Sheet skirt round the lower body of an AGV. Heights are from the floor, lengths from the body's back, widths from the centre line.

- Room: between a chassis plate at 83 mm and the body cover at 258 mm. Up to 86 mm the bumper's ledge stands round it, 4.04 mm outside the faces that it lies on.
- It lies on side plates at 400 mm and a front plate at 322 mm; the chassis corners have a 120 mm radius.
- M6 threads: each side at 18 mm length, heights 152 and 235; in front at 153 mm each way, heights 107 and 197.
- A safety scanner looks out at each front corner. Its bracket goes in from outside, after the skirt. On its way it fills heights of 109 to 215 mm, from 164 mm length on the side round to 277 mm width in front. The scanner follows at its final height; its lens reaches down to 104 mm. It sweeps 275 degrees about a centre at 282 mm length and 394 mm width.
- A docking sensor sits in front at 228 mm: two M4 screws side by side, 44 mm apart, lead in the middle. Behind it the front plate has an opening, 45 mm each way and from 133 to 235 mm in height.
- 200 a year.

One strip of 3.04 mm S235, laser-cut and formed round both corners, covers the sides and front without a joint. It runs from 84 to 255 mm, so it touches neither the plate below nor the cover above. The bumper's ledge is 1 mm outside it. Its inside radius of 120 mm follows the chassis. Eight plain M6 holes hold it, and it is powder coated.

The scanner windows are sized by how the brackets and scanners go in. Each runs from 96 to 222 mm in height, from 150 mm on the side to 270 mm in front. Measured along the sheet, that leaves about 7 mm or more all round the bracket's path, and 8 mm below the scanner's lens. The windows' ends cut each scanner's view from 275 to about 247 degrees, so its fields must be set within that. A 33 mm band stays above each window and a 12 mm band below, enough to keep the strip in one piece.

The sheet gives an M4 thread only four turns, so the docking sensor gets two 6.7 mm holes for rivet bushes, with a 9 mm hole between them for its lead. The bushes stand 3.8 mm behind the sheet, in the front plate's opening.

CAD program (build123d, mm):

```python
"""Skirt."""

from build123d import *

SIDES = (-1, 1)  # right, left
T3 = 3.04
T6 = 6.35
T10 = 9.53
T16 = 15.88
T19 = 19.05
CLEAR = {3: 3.4, 4: 4.5, 5: 5.5, 6: 6.6, 8: 9, 10: 11, 12: 13.5, 16: 17.5}
BUSHES = {4: (9.5, 3.8, 6.7), 5: (11.1, 4.4, 7.9), 8: (15.9, 6.4, 12.7)}  # rivet bushes for thin sheet: body, its height, hole
HALF = 400
SHELF_TOP = 1267
NOSE_X, CORNER_R = 322, 120
SKIRT_Z, WINDOW_Z, WINDOW_X, WINDOW_Y = (84, 255), (96, 222), 150, 270
SKIRT_FRONT = [(s * 153, z) for s in SIDES for z in (107, 197)]
SKIRT_SIDE = [(18, z) for z in (152, 235)]
RAIL_X = 350
RAIL_Y = 434
MAST_FLANGE = 44.45
MAST_OUT = 238
MAST_IN = MAST_OUT - MAST_FLANGE
HEEL_X = -205
HEEL_IN = HEEL_X + T10
GUIDE_OFF = 4.75
GUIDE_Y = MAST_IN - GUIDE_OFF - T19
CAM_Z, TRIP = (340, 380), 3  # a cam on the roller plate trips each limit switch this far from the end of the stroke
STROKE, LIFT_NOW, HEEL_EYE, HUB_Z = 940, 155, 116, 308
STEER_X = 160
SLEW_Z = 306
SLEW_B = 28
DRIVE_Z, SLEW_SEAT = SLEW_Z + SLEW_B, 2  # the slewing ring sits in a milled recess
DRIVE_TOP = DRIVE_Z - SLEW_SEAT + T16
LUG_ANGLE = 210
LUG_R = 96
PANEL_X = T6 + 12
EAR_T, EAR_OUT = 2, 7  # the mounting ears of boxed units


def level(z):
    """Sketch x and y; the plate grows upward."""
    return Plane.XY.offset(z)


def front(x):
    """Sketch y and z; the plate grows forward."""
    return Plane.YZ.offset(x)


BACK = (-1, 0, 0)
RIGHT = (0, -1, 0)
RAISED = Pos(0, 0, LIFT_NOW)
STEER = Pos(STEER_X, 0, 0)
BULK_IN, BULK_OUT, PANEL_FACE = front(T6).location, Plane((0, 0, 0), RIGHT, BACK).location, front(PANEL_X + T3).location
UNITS = {
    "Traction drive": (PANEL_FACE * Pos(-268, 1148), 130, 180, 65, 4, "servo drive 48 V, 40 A, 100 A peak, CAN, safe torque off", 1900, "black anodised aluminium"),
    "Steering drive": (PANEL_FACE * Pos(-150, 1148), 90, 150, 45, 4, "servo drive 48 V, 12 A, 36 A peak, CAN, safe torque off", 700, "black anodised aluminium"),
    "Vehicle controller": (PANEL_FACE * Pos(-32, 1148), 130, 180, 55, 4, "navigation controller 24 V 30 W, Ethernet and CAN", 1300, "blue paint"),
    "Control fuses": (PANEL_FACE * Pos(61, 1148), 36, 150, 40, 5, "distribution block 24 V with four fused ways: 7.5, 3, 4 and 5 A", 160, "grey plastic"),
    "Safety controller": (PANEL_FACE * Pos(130, 1196), 80, 84, 95, 4, "two-channel safety controller 24 V, PL d, with speed and angle monitor, relay output and monitored two-pole 2 A outputs", 550, "yellow plastic"),
    "Ethernet switch": (PANEL_FACE * Pos(130, 1086), 80, 60, 35, 3, "Ethernet switch 24 V, 8 ports, four of them with fused 24 V power, 60 W in all", 350, "grey paint"),
    "Main fuse": (BULK_IN * Pos(-305, 320), 40, 80, 38, 2, "fuse 125 A 80 V in its holder", 200, "clear plastic"),
    "Main contactor": (BULK_IN * Pos(-300, 450), 66, 90, 75, 3, "contactor 48 V 200 A, coil 24 V with varistor, mirror contact", 750, "black plastic"),
    "Charge contactor": (BULK_IN * Pos(-222, 425), 50, 66, 46, 3, "contactor 48 V 125 A, coil 24 V", 400, "black plastic"),
    "Precharge relay": (BULK_IN * Pos(-222, 522), 44, 50, 30, 3, "precharge relay 48 V with 22 ohm 50 W resistor and 5 A fuse, coil 24 V", 150, "aluminium"),
    "Branch fuses": (BULK_IN * Pos(-364, 458), 44, 64, 32, 4, "fuse block 80 V: 15 A for the converter, 40 A for the steering drive", 120, "black plastic"),
    "Converter": (BULK_IN * Pos(-315, 590), 110, 120, 42, 2, "DC converter 48 V to 24 V, 350 W, isolated, with remote on input", 900, "aluminium"),
    "Wireless client": (Pos(215, 150, SHELF_TOP), 70, 80, 30, 1, "wireless client 24 V with built-in aerials", 280, "white plastic"),
    "Sounder": (Pos(225, -160, SHELF_TOP), 60, 60, 40, 1, "sounder 24 V 5 W", 150, "black plastic"),
    "Height encoder": (BULK_OUT * Pos(118, 325), 56, 70, 58, 0, "draw-wire encoder 1.25 m, CAN", 400, "aluminium"),
    "Lower limit switch": (BULK_OUT * Pos(GUIDE_Y + 7, CAM_Z[0] + TRIP), 18, 26, 9, 0, "inductive switch 24 V, flat, 7 mm range", 30, "orange plastic"),
    "Upper limit switch": (BULK_OUT * Pos(GUIDE_Y + 7, CAM_Z[1] + STROKE - TRIP), 18, 26, 9, 0, "inductive switch 24 V, flat, 7 mm range", 30, "orange plastic"),
    "Zero switch": (STEER * Rot(0, 0, LUG_ANGLE) * Pos(LUG_R + 11.5, 0, DRIVE_TOP), 18, 26, 15, 0, "inductive switch 24 V, block, 5 mm range", 35, "orange plastic"),
    "Heel sensor": (RAISED * front(HEEL_IN).location * Pos(0, HEEL_EYE) * Rot(0, 0, 90), 26, 34, 24, 1, "photoelectric sensor 24 V, diffuse", 50, "blue plastic"),
    "Sensor hub": (RAISED * front(HEEL_IN).location * Pos(0, HUB_Z), 40, 34, 12, 1, "sensor distributor 24 V, three M8 sockets and one trunk cable", 60, "black plastic"),
    "Docking sensor": (front(NOSE_X + T3).location * Pos(0, 228) * Rot(0, 0, 90), 24, 30, 9, 0, "infrared transceiver 24 V", 30, "dark grey plastic"),
}


def ear_holes(w, h):
    return [(u, s * (h / 2 + EAR_OUT)) for s in SIDES for u in ((8 - w / 2, w / 2 - 8) if w > 100 else (0,))]


def unit_screws(*names):
    return [UNITS[n][0] * Pos(*p, EAR_T) for n in names for p in ear_holes(*UNITS[n][1:3])]


def unit_taps(plane, *names):
    return [tuple(plane.to_local_coords(p.position))[:2] for p in unit_screws(*names)]


def shape(*points, r=0):
    """A closed outline, its corners rounded by r or by a point's third number."""
    with BuildSketch(mode=Mode.PRIVATE) as outline:
        with BuildLine():
            Polyline(*[p[:2] for p in points], close=True)
        make_face()
        for p in points:
            if radius := p[2] if len(p) > 2 else r:
                fillet(outline.vertices().sort_by_distance((*p[:2], 0))[0], radius)
    face = outline.sketch_local.face()
    return Sketch([face if face.normal_at().Z > 0 else -face])


def strip(points, thick, r):
    """The section of bent sheet: points run anticlockwise along its outside, r is the inside radius."""
    ways = [(Vector(b) - Vector(a)).normalized() for a, b in zip(points, points[1:])]
    lefts = [Vector(-w.Y, w.X) for w in ways]
    inside = [Vector(p) + (a + b) * (thick / (1 + a.dot(b))) for p, a, b in zip(points, [lefts[0], *lefts], [*lefts, lefts[-1]])]
    bent = [0 < k < len(points) - 1 for k in range(len(points))]
    return shape(*[(*p, (r + thick) * b) for p, b in zip(points, bent)], *[(p.X, p.Y, r * b) for p, b in zip(inside, bent)][::-1])


def block(x, y, z, mode=Mode.ADD):
    with Locations((sum(x) / 2, sum(y) / 2, sum(z) / 2)):
        Box(abs(x[1] - x[0]), abs(y[1] - y[0]), abs(z[1] - z[0]), mode=mode)


def wrap(x, y, rear=0):
    return [(rear, -y), (x, -y), (x, y), (rear, y)]


with BuildPart() as skirt:
    extrude(level(SKIRT_Z[0]) * strip(wrap(NOSE_X + T3, HALF + T3), T3, CORNER_R), SKIRT_Z[1] - SKIRT_Z[0])
    for s in SIDES:
        block((WINDOW_X, RAIL_X), (s * WINDOW_Y, s * RAIL_Y), WINDOW_Z, Mode.SUBTRACT)
    with BuildSketch(Plane.XZ):
        with Locations(*SKIRT_SIDE):
            Circle(CLEAR[6] / 2)
    extrude(amount=RAIL_Y, both=True, mode=Mode.SUBTRACT)
    with BuildSketch(front(NOSE_X)):
        with Locations(*SKIRT_FRONT):
            Circle(CLEAR[6] / 2)
        with Locations(*unit_taps(front(0), "Docking sensor")):
            Circle(BUSHES[4][2] / 2)
        with Locations(tuple(UNITS["Docking sensor"][0].position)[1:]):
            Circle(4.5)
    extrude(amount=T3, mode=Mode.SUBTRACT)

result = skirt.part
```
